Behind a rail wagon's end plate sits a holder for a hydraulic shock absorber and for the neck that guides its plunger. Please design that holder. Distances run back from the end plate's outer face, on the buffer's axis.

The plate is 9.5 mm thick, with a 103 mm hole; the holder is welded to its rear face. The neck enters 68 mm deep, with a thread M100 x 2 on its last 24 mm. The absorber is threaded M64 x 2 over its full 140 mm, and its rear end must stand at 139. A guide plate at 153 limits the length. A vertical wall runs 10 to 18 mm beside the axis and will be notched to suit and welded to the holder. The room on the axis's side of that wall must stay air-tight.

The absorber pushes back with 38 kN. Water that gets past the wiper must be able to leave, and air must pass as the plunger moves. Quantity: 100 a year.

Two threads on one axis and a floor that takes 38 kN make this a lathe job. I bore it from 120.65 mm S355 bar, which welds well, and leave the outside as rolled, so only the inside and the ends are cut.

It starts on the plate's rear face and ends at 151 mm. The M100 x 2 thread runs from 42 to 71, clear of the weld at the mouth, with 10.3 mm of wall round it. The M64 x 2 thread runs from 81 to 131, and a relief of 65 mm lets the absorber seat on the floor at 139. That floor is 12 mm thick; sheared round the relief it sees 38,000 / (π x 65 x 12) = 16 MPa.

Between the threads I leave a groove 10 mm wide as a sump. An 8 mm hole into it drains water, all but the lowest 6 mm, and lets air pass; with the pot welded in 32 degrees off bottom, it opens beyond the wall. The outer rear edge has a 5 mm radius to lie in the wall's notch. The welds to that wall run along the outside past both threads and can pull them out of round, so try both threads after welding and chase any that binds.

CAD program (CadQuery, mm):

```python
"""Buffer pot. z = 0 is the end plate's outer face and z points out of it, so distances back are negative. The vent is drawn toward -y, before the pot is turned for welding."""

import cadquery as cq

T_10 = 9.53
CUT_R = 5
STROKE = 50
NECK_THREAD = 100
NECK_SPIGOT = 68
THREAD_L = 24
NECK_STOP = 59
PLUNGER_COLLAR_T = 8
COLLAR_BACK = NECK_STOP - PLUNGER_COLLAR_T
ABSORBER_D = 64
ABSORBER_L = 140
POT_D = 120.65
POT_BOTTOM = 12
POT_VENT = 8
POT_FLOOR = COLLAR_BACK - STROKE - ABSORBER_L  # at the stroke's end the plunger's collar meets the absorber's body
EDGE = 1

POT_THREAD = (THREAD_L + 2 - NECK_SPIGOT, -NECK_SPIGOT - 3)  # from, to; it lies clear of the weld at the mouth
POT_MOUTH = NECK_THREAD + 1
POT_SUMP = 10
ABSORBER_THREAD, ABSORBER_RELIEF = (POT_THREAD[1] - POT_SUMP, POT_FLOOR + 8), ABSORBER_D + 1
VENT_Z = POT_THREAD[1] - POT_SUMP / 2

(start, end), (step, inner_end) = POT_THREAD, ABSORBER_THREAD
bottom = POT_FLOOR - POT_BOTTOM

# the bore from the floor up to the mouth, (diameter, z)
bore = [
    (0, POT_FLOOR), (ABSORBER_RELIEF, POT_FLOOR), (ABSORBER_RELIEF, inner_end),
    (ABSORBER_D, inner_end), (ABSORBER_D, step), (POT_MOUTH, step), (POT_MOUTH, end),
    (NECK_THREAD, end), (NECK_THREAD, start), (POT_MOUTH, start), (POT_MOUTH, -T_10 - EDGE),
]

pot = (
    cq.Workplane("XZ")
    .moveTo(POT_MOUTH / 2 + EDGE, -T_10)
    .lineTo(POT_D / 2, -T_10)
    .lineTo(POT_D / 2, bottom + CUT_R)
    .tangentArcPoint((POT_D / 2 - CUT_R, bottom), relative=False)
    .lineTo(0, bottom)
    .polyline([(d / 2, z) for d, z in bore], includeCurrent=True)
    .close()
    .revolve(360, (0, 0, 0), (0, 1, 0))
)

vent = cq.Workplane("XZ", origin=(0, 0, VENT_Z)).circle(POT_VENT / 2).extrude(POT_D)

result = pot.cut(vent)
```
